A painted panel closes each side of a kitchen dresser's base. Its opening is 829 mm high and 300 wide, between posts and rails 20 thick, with a groove all round, 6.2 wide and 10 deep, in the middle of the rails' thickness. Other rails lie flat against the back of that frame, so nothing may stand out behind it, and the front shouldn't stand proud of it either. The panel carries no load, but it's the largest surface that people see from the side, and it should look like traditional solid joinery. The kitchen swings between steam and dry winter heating: the panel must neither split, push the frame apart nor drift to one side. We make 300 a year.

Solid wood 316 wide moves about 0.7% across the grain in a year, so 2.2 mm. The panel is therefore left loose, with 2 mm of room at each long edge, against the 1.1 mm that each needs. It is mahogany, edge-glued with the grain upright and raised on a router.

A tongue 6 thick runs all round and enters the grooves by 8 at the sides. The panel stands on the floor of the lower groove and has 2 mm free at the top. One pin pilot at the middle of each end lets it be pinned there, so that it swells evenly both ways.

A flat land of 5 mm shows inside the frame; then a bevel rises 4.5 over 30, and a 2 mm step borders the field. The panel is 12.5 thick in all, and its face ends 0.5 behind the frame's. Its back is flat.

The model, in OpenSCAD:

```openscad
// Side panel.

$fn = 96;

DEPTH = 380;
POST = 40;
SIDE_SPAN = DEPTH - 2 * POST;
TONGUE = 6;
GROOVE_D = 10;
// a raised panel has room to swell in its grooves, and is pinned at the middle of each end
FLOAT = 2;
PIN_IN = 4;
WORKTOP = [1026, 1056];
APRON = [66, 141];
SIDE_RAIL = [970, WORKTOP[0]];
BEVEL_H = 4.5;
FIELD_STEP = 2;
SIDE_BEVEL = 30;
LAND = 5;
PIN_PILOT = 1.3;
SIDES = [-1, 1];
eps = 0.1;

function size(span) = span[1] - span[0];

SIDE_PANEL = [APRON[1], SIDE_RAIL[0]];

edge = [size(SIDE_PANEL) + 2 * GROOVE_D - FLOAT, SIDE_SPAN + 2 * (GROOVE_D - FLOAT)];
foot = [size(SIDE_PANEL) - 2 * LAND, SIDE_SPAN - 2 * LAND];
field = [foot[0] - 2 * SIDE_BEVEL, foot[1] - 2 * SIDE_BEVEL];

// A centred block from the middle of the tongue up to the given height.
module raised(area, top) {
    linear_extrude(top)
        square(area, center = true);
}

// A tongue-thick panel, bevelled from the foot line up to a step round its field.
module panel() {
    translate([-FLOAT / 2, 0, 0])  // it stands in the lower groove
        cube([edge[0], edge[1], TONGUE], center = true);
    hull() {
        raised(foot, TONGUE / 2);
        raised(field, TONGUE / 2 + BEVEL_H);
    }
    raised(field, TONGUE / 2 + BEVEL_H + FIELD_STEP);
}

difference() {
    panel();

    // Pilot holes for panel pins, from its back to the front of the tongue.
    for (s = SIDES)
        translate([s * (size(SIDE_PANEL) / 2 + PIN_IN), 0, 0])
            cylinder(d = PIN_PILOT, h = TONGUE + 2 * eps, center = true);
}
```
